On the side of a welding robot's turret there is a window of 48 × 76 mm, upright, in a flat cast wall. Four M4 threads surround it at x = ±30, y = ±45 from its centre. Please design the panel that closes it and carries three devices: a guarded push button with a 16 mm body and a 26 mm square head, and two sockets with 12 mm bodies and 18 mm flanges. Each is held by a nut from behind, 21 mm across flats for the button and 17 for the sockets, and the nuts must clear the window's edge. The button is pressed with a gloved thumb in an emergency, so it should be easy to find. Spatter and dust reach the panel. We build 400 robots a year.

The three devices fit one above the other in a window 76 mm high. The button goes on top, at y = 24, where a gloved hand finds it first; the sockets follow at −2 and −25. That leaves 4 mm between the button's head and the first flange, and 5 mm between the flanges. The column stands at x = −10, and the button's nut still clears the window's edge there by nearly 2 mm.

The panel is 2 mm DC01 sheet, laser-cut and powder coated. The window is small and its frame supports the sheet close to the button, so a thumb can't bend it noticeably. The outline of 76 × 106 mm puts the four 4.5 mm screw holes 8 mm in from the edges and covers the window by about 14 mm all round. Bare sheet doesn't seal on a cast wall, so the panel is set on a bead of liquid gasket, laid round the window inside the screws, which keeps the dust out. Device holes are 0.3 mm larger than the bodies. At 400 a year a punch tool would not pay.

CAD program (FreeCAD, mm):

```python
"""Side panel."""

import FreeCAD as App
import Part
from FreeCAD import Vector

CLEARANCE = {3: 3.4, 4: 4.5, 5: 5.5, 6: 6.6, 8: 9, 10: 11, 16: 18}
SHEET = 2
PANEL = (76, 106)


def corners(size, inset=0):
    return [(i * (size[0] / 2 - inset), j * (size[1] / 2 - inset)) for i in (-1, 1) for j in (-1, 1)]


PANEL_HOLES = [(-10, 24, 16), (-10, -2, 12), (-10, -25, 12)]


def oblong(at, size, thickness, r=0):
    block = Part.makeBox(size[0], size[1], thickness, Vector(at[0] - size[0] / 2, at[1] - size[1] / 2, 0))
    if r:
        upright = [e for e in block.Edges if e.BoundBox.ZLength > thickness / 2]
        block = block.makeFillet(r, upright)
    return block


def plate(blank, thickness, holes=()):
    """A flat blank on z = 0; holes are (x, y, d)."""
    drills = [Part.makeCylinder(d / 2, thickness + 2, Vector(x, y, -1)) for x, y, d in holes]
    return blank.cut(drills) if drills else blank


def holes_at(points, d):
    return [(x, y, d) for x, y in points]


def make_side_panel():
    holes = holes_at(corners(PANEL, 8), CLEARANCE[4]) + [(x, y, d + 0.3) for x, y, d in PANEL_HOLES]
    return plate(oblong((0, 0), PANEL, SHEET, 4), SHEET, holes)


result = make_side_panel()
Part.show(result)
```
